- End stop at the top of a telescopic handle's leg. It keeps the sliding upper part from being pulled off, yet must come off for assembly.
- The leg is a 16 mm tube with a 4.2 mm cross hole. Datum: that hole's centre. The leg ends 11 mm above it.
- A loose collar, 21 mm outside and 16.3 mm bore, comes up against the stop's lower face, 11 mm below the datum.
- A 16 mm crossbar to the other leg is welded to the stop's side at the datum, square to the cross hole.
- If someone lifts the trolley by its handle, the collar pushes up with 200 N.
- Rain; hands pass close by. 120 a year.

A ring that slips over the leg meets all of this. It is 22 mm long, from the collar's face to the leg's end, so the leg's tube does not stick out. That also leaves 3 mm on each side of the 16 mm crossbar for the weld.

The bore is 16.4 mm, 0.4 mm over the leg, to slide on after welding and painting. The outside is 21 mm, the same as the collar, so the faces meet fully and no step catches a hand.

An M4 screw through ring and leg, with a lock nut, holds it and can be undone. At 200 N it carries 100 N at each side of the leg. On the 2.3 mm wall that is about 11 MPa of bearing pressure.

Tube of 21 mm with a 16.4 mm bore is not a stock size, so the rings are turned, bored and parted off from 22 mm S235 round bar. They are cross-drilled in a jig, so both rings line up with their legs. Powder coating covers the welded bar and rings together.

CAD program (build123d, mm):

```python
"""Stop eye."""

from build123d import *

LEG_D = 16
EYE_D = 21
LEG_BORE = LEG_D + 0.4
Y = Vector(0, 1, 0)
CUT = Mode.SUBTRACT


def outline(*corners):
    """A sketch through corners (u, v), or (u, v, radius) where rounded."""
    face = Face(Wire.make_polygon([c[:2] for c in corners]))
    for u, v, radius in (c for c in corners if len(c) == 3):
        face = face.fillet_2d(radius, [face.vertices().sort_by_distance((u, v, 0))[0]])
    return face


def revolved(*profile, mode=Mode.ADD):
    """Revolves a profile of (radius, z) about z."""
    revolve(Plane.XZ * outline(*profile), Axis.Z, mode=mode)


def rounds(d, long, way, *starts, mode=Mode.ADD):
    with Locations(*[Plane(origin=s, z_dir=way) for s in starts]):
        Cylinder(d / 2, long, align=(Align.CENTER, Align.CENTER, Align.MIN), mode=mode)


def holes(d, deep, way, *mouths, sink=0):
    rounds(d, deep, way, *mouths, mode=CUT)
    if sink:
        with Locations(*[Plane(origin=m, z_dir=way) for m in mouths]):
            Cone(sink / 2, d / 2, (sink - d) / 2, align=(Align.CENTER, Align.CENTER, Align.MIN), mode=CUT)


def ring(outside, bore, start, end, mode=Mode.ADD):
    revolved((bore / 2, start), (outside / 2, start), (outside / 2, end), (bore / 2, end), mode=mode)


with BuildPart() as eye:
    ring(EYE_D, LEG_BORE, -11, 11)
    holes(4.2, EYE_D, Y, (0, -EYE_D / 2, 0))

result = eye.part
```
